The lift arm of a monitor mount is a parallelogram of two links with a gas spring between them. Design the lower link.

- Datum: near hinge axis; x along the link, z across it, upward.
- Hinges at x = 0 and 210, on 6 mm pins in bought bushes of 8 mm outside diameter with 1 mm flanges. The end blocks' cheeks are 28 mm apart; a block floor lies 8.5 mm behind the near hinge.
- The upper link, 27.6 mm wide inside, closes down over this one.
- With the arm raised, the spring's 18 mm tube runs along a line from (14.7, 0.3) to (250, 31.4).
- A 21.6 mm wide tie piece joins the sides by 3 mm rivets at (20.5, 0) and (47, -3.5).
- A cable trough hangs below on M3 screws at x = 100 and 150.
- Load: 350 N compression, and a share of 8.7 N m twist.
- 20,000 a year, dry rooms.

A channel open at the top lets the spring lie inside it. Its width follows from the cheeks: 28 mm less two 1 mm flanges and 0.2 mm play a side gives 25.6 mm, which leaves 1 mm a side inside the upper link.

The web cannot run the full length, because the raised arm brings the spring tube down through its plane near the first hinge. It starts at x = 88, where the tube has risen about 2 mm clear, and ends at 186. Without a web, the near ends are two plain ears, so they reach 8.5 mm below the hinge line to take the tie's rivets.

Compression is mild: 175 N a side on 8 × 2 mm of hole edge is 11 MPa. Twist loads the ends of the web, so the bend reliefs there have 3 mm radii and reach 3.5 mm past the bend.

I stamp it from 2 mm S355, ream the hinge holes in line and powder coat it with the hinge and clinch holes plugged, since some 0.08 mm of powder on their walls would spoil the press fits.

The part in FreeCAD (millimetres):

```python
"""Lower link."""

import math

import FreeCAD as App
import Part
from FreeCAD import Vector

CHEEK_EDGE = 8
PAD_HALF = 14
BUSH_D = 8
BUSH_T = 1
END_PLAY = 0.2
LIFT_L = 210
SHEET = 2
LOWER_WEB, LOWER_WEB_ENDS, LOWER_SIDE, EAR_DEPTH, EAR_L = -3, (88, 186), 24, 8.5, 51.5
RIVETS = ((20.5, 0), (47, -3.5))
BEND_RELIEF = (6.5, 3.5, 3)  # at both ends of the lower link's web: width, depth past the bend and radius
RIVET_HOLE = 3.2
CLINCH_HOLE = 4.2
TROUGH_SCREWS = (100, 150)
LOWER_HALF = PAD_HALF - BUSH_T - END_PLAY


def line(a, b):
    return Part.LineSegment(a, b).toShape()


def arc(a, b, c):
    return Part.Arc(a, b, c).toShape()


def outline(points):
    """A polygon through (x, z) or (x, z, corner radius)."""
    corners = [Vector(p[0], 0, p[1]) for p in points]
    starts, ends, arcs = [], [], []
    for i, corner in enumerate(corners):
        start = end = corner
        rounding = None
        if len(points[i]) == 3:
            radius = points[i][2]
            back = (corners[i - 1] - corner).normalize()
            ahead = (corners[(i + 1) % len(corners)] - corner).normalize()
            half_angle = back.getAngle(ahead) / 2
            setback = radius / math.tan(half_angle)
            start, end = corner + back * setback, corner + ahead * setback
            middle = corner + (back + ahead).normalize() * (radius / math.sin(half_angle) - radius)
            rounding = arc(start, middle, end)
        starts.append(start)
        ends.append(end)
        arcs.append(rounding)
    edges = []
    for i in range(len(corners)):
        edges.append(line(ends[i - 1], starts[i]))
        if arcs[i]:
            edges.append(arcs[i])
    return Part.Face(Part.Wire(edges))


def channel(side, half, web, way, t=SHEET):
    """A sheet channel. The web's outer face lies at z = web, the sides run from it along way; side starts and ends on the bend."""
    root, x0, x1 = web + way * 2 * t, side[0][0], side[-1][0]
    bend, s = half - 2 * t, math.sqrt(0.5)

    def at(y, z):
        return Vector(x0, y, z)

    section = Part.Wire([
        arc(at(-half, root), at(-bend - 2 * t * s, root - way * 2 * t * s), at(-bend, web)),
        line(at(-bend, web), at(bend, web)),
        arc(at(bend, web), at(bend + 2 * t * s, root - way * 2 * t * s), at(half, root)),
        line(at(half, root), at(half - t, root)),
        arc(at(half - t, root), at(bend + t * s, root - way * t * s), at(bend, web + way * t)),
        line(at(bend, web + way * t), at(-bend, web + way * t)),
        arc(at(-bend, web + way * t), at(-bend - t * s, root - way * t * s), at(-half + t, root)),
        line(at(-half + t, root), at(-half, root)),
    ])
    part = Part.Face(section).extrude(Vector(x1 - x0, 0, 0))
    profile = outline(side)
    sides = [profile.translated(Vector(0, y, 0)).extrude(Vector(0, t, 0)) for y in (-half, half - t)]
    return part.multiFuse(sides).removeSplitter()


def lower_side():
    root, edge, (x0, x1), r = LOWER_WEB + 2 * SHEET, LOWER_WEB + 1, LOWER_WEB_ENDS, CHEEK_EDGE
    relief, top, radius = BEND_RELIEF[0], root + BEND_RELIEF[1], BEND_RELIEF[2]
    return [(x0, root), (x0, top, radius), (x0 - relief, top, radius), (x0 - relief, edge, 1),
            (EAR_L, edge, 1), (EAR_L, -EAR_DEPTH, 4), (-3.5, -EAR_DEPTH, 5), (-r, -2.5, 5), (-r, 3.5, 6),
            (18, LOWER_SIDE, 4), (LIFT_L - 6, LOWER_SIDE, 4), (LIFT_L + r, 2, 6), (LIFT_L + r, -r, 7.5), (LIFT_L - r, -r, 6), (LIFT_L - 15, edge, 2),
            (x1 + relief, edge, 1), (x1 + relief, top, radius), (x1, top, radius), (x1, root)]


def cross_hole(x, z, d):
    """A drill through both sides."""
    return Part.makeCylinder(d / 2, 2 * LOWER_HALF + 2, Vector(x, -LOWER_HALF - 1, z), Vector(0, 1, 0))


link = channel(lower_side(), LOWER_HALF, LOWER_WEB, 1)
holes = [cross_hole(x, z, BUSH_D) for x, z in [(0, 0), (LIFT_L, 0)]]
holes += [cross_hole(x, z, RIVET_HOLE) for x, z in RIVETS]
holes += [Part.makeCylinder(CLINCH_HOLE / 2, SHEET + 2, Vector(x, 0, LOWER_WEB - 1)) for x in TROUGH_SCREWS]
link = link.cut(holes)

result = link
Part.show(result)
```
